This piece is the right-hand pillar and roof edge of a toy car's cabin. It joins a metal side plate, two window panes and a lift-off roof lid. In mm: x from the car's front face, y from its middle, z from the floor.

- Side plate: y 38.5 to 40. Its upper edge runs through (x 34.4, z 59.3), (55.3, 82.7), (121.9, 82.7) and (139, 48); behind that the plate bends inward, its top level at z 48 back to x 142.5. M4 screws enter at x 70 and 102, z 77.5; an accessory screw may enter at x 86.
- Front pane: outer face through (37.5, 65.1), leaning back 38°. Its cowl reaches out to y 39.4 under the pillar's foot, and ends 2.8 down the pane from that point. Rear pane: through (142.5, 53.4), leaning forward 26.6°.
- Both panes end at y 34. Their tongues, 1.5 thick and 1.3 behind the outer face, reach y 36.35, from 1 to 23 and from 3 to 31 up the panes.
- Lid: edge at y 34, underside at z 86.5, x 58.4 to 120. It may press down with 46 N.
- 10,000 a year, for indoor use.

One moulding has to cap a metal edge, grip two panes and carry the lid, so it is ABS, injection moulded, with its outer faces drafted.

The trim fits over the plate's edge with 0.1 play and ends flush with the plate's outer face. Downward load therefore goes mostly into the metal edge, not into the screws.

Inside the plate hangs a 1.8 web with two bosses, 8.8 across, for M4 heat-set inserts. A 4.5 hole between them lets the accessory screw through.

The pane grooves are 0.1 larger than the tongues all round and 0.2 deeper, which leaves room for cement. Screws there would show through the windows.

The lid rests on a ledge 1.3 thick that stands out 2 mm. If the 46 N lands on only 10 mm of it, 46 x 1.1 / 2.8 mm³ gives 18 MPa, under half of what ABS bears. Hollows in the thick corners keep the walls more even.

The part in FreeCAD (millimetres):

```python
"""Right trim. x is the car's x and y is the height above the floor; z = 0 is the side plate's inner face (the car's y 38.5), and outward is -z.
The left trim is built first, with outward as +z, and then mirrored."""

import FreeCAD as App
import Part
from FreeCAD import Vector
from math import cos, radians, sin, sqrt, tan

SHEET = 1.5
HALF = 40
INNER = HALF - SHEET
BELT = 48
EAVE = 82.7
TAIL = 142.5
NOSE_TOP, HOOD_FALL = 55.5, 6.3
AXLE_Z = 24
M3 = 3
M4 = 4
M4_CLEAR = 4.2


def hood_z(x):
    return NOSE_TOP + x * tan(radians(HOOD_FALL))


COWL_CORNER = (34.4, hood_z(34.4), 7)
UPPER_EDGE = [COWL_CORNER, (55.3, EAVE, 7), (121.9, EAVE, 6), (139, BELT, 0.4)]
ROOF_ROW = 77.5
ROOF_SCREWS = [(70, ROOF_ROW), (102, ROOF_ROW)]
GRID_ROWS = (AXLE_Z, AXLE_Z + 8)
TAPPED_HOLES = [(86, ROOF_ROW), *[(x, z) for x in (33, 54) for z in GRID_ROWS], *[(22, z + 2) for z in GRID_ROWS]]
WALL, GAP, DRAFT = 1.8, 0.15, 1
ROOF_Z, CABIN_HALF = 88, 34
WIND_LEAN, REAR_LEAN = 38, 26.6
WIND_FOOT, REAR_FOOT = (37.5, 65.1), (TAIL, 53.4)
# Each leaning pane: its foot, the direction up it and the direction out of it
WIND = (Vector(*WIND_FOOT, 0), Vector(sin(radians(WIND_LEAN)), cos(radians(WIND_LEAN)), 0),
        Vector(-cos(radians(WIND_LEAN)), sin(radians(WIND_LEAN)), 0))
REAR = (Vector(*REAR_FOOT, 0), Vector(-sin(radians(REAR_LEAN)), cos(radians(REAR_LEAN)), 0),
        Vector(cos(radians(REAR_LEAN)), sin(radians(REAR_LEAN)), 0))


def on(frame, up, out=0.0, r=0):
    """The side-profile point that lies so far up a leaning pane, and so far out of it."""
    foot, up_dir, out_dir = frame
    p = foot + up_dir * up + out_dir * out
    return p.x, p.y, r


def meets(frame, z, out=0.0, r=0):
    """The side-profile point where a leaning pane reaches the height z."""
    return on(frame, (z - on(frame, 0, out)[1]) / frame[1].y, out, r)


STEP = -2.8  # the pillars end here on the cowl
WIND_CORNER_R, REAR_CORNER_R, CREASE_Z = 5, 7, 85.3
TONGUE_TOP = 1.3
TONGUE_T = 1.5
TONGUE_L = 2.2
WIND_TONGUE, REAR_TONGUE = (1, 23), (3, 31)
TRIM_IN = INNER - CABIN_HALF - GAP
LID_FROM = 58.4
LID_TO = 120
LID_UNDER = 86.5
INSERT_D, INSERT_L, INSERT_WALL = {M3: 4, M4: 5}, 4, 1.9  # heat-set brass inserts, by thread


def profile(points, z=0):
    """A closed outline through (u, v) or (u, v, corner radius) points, at the height z."""
    points = [(*p, 0)[:3] for p in points]
    if sum(a[0] * b[1] - a[1] * b[0] for a, b in zip(points, points[1:] + points[:1])) < 0:
        points.reverse()
    corners = [Vector(u, v, z) for u, v, r in points]
    pieces = []
    for i, corner in enumerate(corners):
        r = points[i][2]
        if r:
            before = (corners[i - 1] - corner).normalize()
            after = (corners[(i + 1) % len(corners)] - corner).normalize()
            half = before.getAngle(after) / 2
            middle = (before + after).normalize()
            pieces.append((corner + before * (r / tan(half)), corner + middle * (r / sin(half) - r), corner + after * (r / tan(half))))
        else:
            pieces.append((corner,))
    edges = []
    for piece, following in zip(pieces, pieces[1:] + pieces[:1]):
        if len(piece) == 3:
            edges.append(Part.Arc(*piece).toShape())
        edges.append(Part.makeLine(piece[-1], following[0]))
    return Part.Wire(edges)


def box_points(u0, u1, v0, v1, r=0):
    return [(u0, v0, r), (u1, v0, r), (u1, v1, r), (u0, v1, r)]


def ruled(*sections):
    """A drafted solid through (height, outline) sections."""
    return Part.makeLoft([profile(points, z) for z, points in sections], True, True)


def drafted_box(u0, u1, v0, v1, z0, z1, angle=DRAFT, r=0):
    """A box that narrows from z0 to z1."""
    d = abs(z1 - z0) * tan(radians(angle))
    return ruled((z0, box_points(u0, u1, v0, v1, r)), (z1, box_points(u0 + d, u1 - d, v0 + d, v1 - d, r)))


def hexagon(across_flats, at=(0, 0)):
    r = across_flats / sqrt(3)
    return [(at[0] + r * cos(radians(a)), at[1] + r * sin(radians(a))) for a in range(0, 360, 60)]


def trim_outline(k, ends):
    """The trim's outer line, from the roof's level (k = 0) to the crease beside the plate (k = 1); ends: their draft."""
    out_low, out_high, out_rear = -0.5 * k, -1.2 * k, -2.8 * k
    top = ROOF_Z + (CREASE_Z - ROOF_Z) * k
    toe, heel = STEP + GAP + ends, BELT + 0.3 + ends
    back = TAIL - 1.9 * k
    knee = meets(REAR, REAR_FOOT[1] - 2.5 * k, out_rear)
    return [on(WIND, toe, out_low), meets(WIND, top, out_high, WIND_CORNER_R + 1.5 * k), meets(REAR, top, out_rear, REAR_CORNER_R),
            (knee[0], knee[1], 3), (back, heel), (TAIL - 12, heel), on(WIND, toe, -8)]


def trim_opening(d):
    return [on(WIND, -12, -4.3 - d), meets(WIND, EAVE - 1.4 - d, -4.3 - d, 5), meets(REAR, EAVE - 1.4 - d, -6.6 - d, 5), on(REAR, -16, -6.6 - d)]


def tongue_outline(frame, ends, more=0.0):
    return [on(frame, ends[0] - more, more - TONGUE_TOP), on(frame, ends[1] + more, more - TONGUE_TOP),
            on(frame, ends[1] + more, -TONGUE_TOP - TONGUE_T - more), on(frame, ends[0] - more, -TONGUE_TOP - TONGUE_T - more)]


TRIM_GROOVES = [tongue_outline(WIND, WIND_TONGUE, 0.1), tongue_outline(REAR, REAR_TONGUE, 0.1),
                box_points(LID_FROM - 0.5, LID_TO + 1, EAVE + 0.3, LID_UNDER - 1.9, 0.5),
                hexagon(2.2, (55.7, 84)), hexagon(2.8, (123.8, 83)), hexagon(3.2, (139.3, 51.6))]


def plate_room():
    """The side plate's upper part, with play."""
    room = profile([(20, 40), (20, hood_z(20)), *UPPER_EDGE[:-1], UPPER_EDGE[-1][:2], (143, 40)])
    return Part.Face(room).makeOffset2D(0.1)


def make_left_trim():
    """Pillars and roof edge. It caps the plate's edge and holds the roof screws' inserts; the front and rear panes are cemented into its grooves."""
    web = [(ROOF_SCREWS[0][0] - 9, EAVE - 0.5), (ROOF_SCREWS[0][0] - 6, ROOF_ROW - 5.6, 2),
           (ROOF_SCREWS[1][0] + 6, ROOF_ROW - 5.6, 2), (ROOF_SCREWS[1][0] + 9, EAVE - 0.5)]
    trim = ruled((-TRIM_IN, trim_outline(0, 0)), (-2.3, trim_outline(0.1, 0.04)), (0.7, trim_outline(0.72, 0.1)), (SHEET, trim_outline(1, 0.12)))
    trim = trim.cut(ruled((-TRIM_IN, trim_opening(-0.1)), (0, trim_opening(0))))
    trim = trim.cut(plate_room().extrude(Vector(0, 0, SHEET + 1)))
    trim = trim.fuse(Part.Face(profile(web)).extrude(Vector(0, 0, -WALL))).removeSplitter()
    # Grooves for the panes, coring along the roof and in the corners, and the ledge under the roof lid
    for groove in TRIM_GROOVES:
        trim = trim.cut(Part.Face(profile(groove, -TRIM_IN)).extrude(Vector(0, 0, TONGUE_L + 0.2)))
    trim = trim.fuse(drafted_box(LID_FROM + 2, LID_TO - 4, LID_UNDER - 1.3, LID_UNDER, -TRIM_IN, -TRIM_IN - 2))
    boss = INSERT_D[M4] / 2 + INSERT_WALL
    depth = INSERT_L + 0.6
    for x, y in ROOF_SCREWS:
        base = Vector(x, y, -depth)
        trim = trim.fuse(Part.makeCone(boss - 0.1, boss, depth, base))
        trim = trim.cut(Part.makeCone(INSERT_D[M4] / 2 - 0.045, INSERT_D[M4] / 2, depth, base))
    trim = trim.cut(Part.makeCylinder(M4_CLEAR / 2 + 0.15, WALL, Vector(*TAPPED_HOLES[0], -WALL)))
    return trim.removeSplitter()


result = make_left_trim().mirror(Vector(0, 0, 0), Vector(0, 0, 1))
Part.show(result)
```
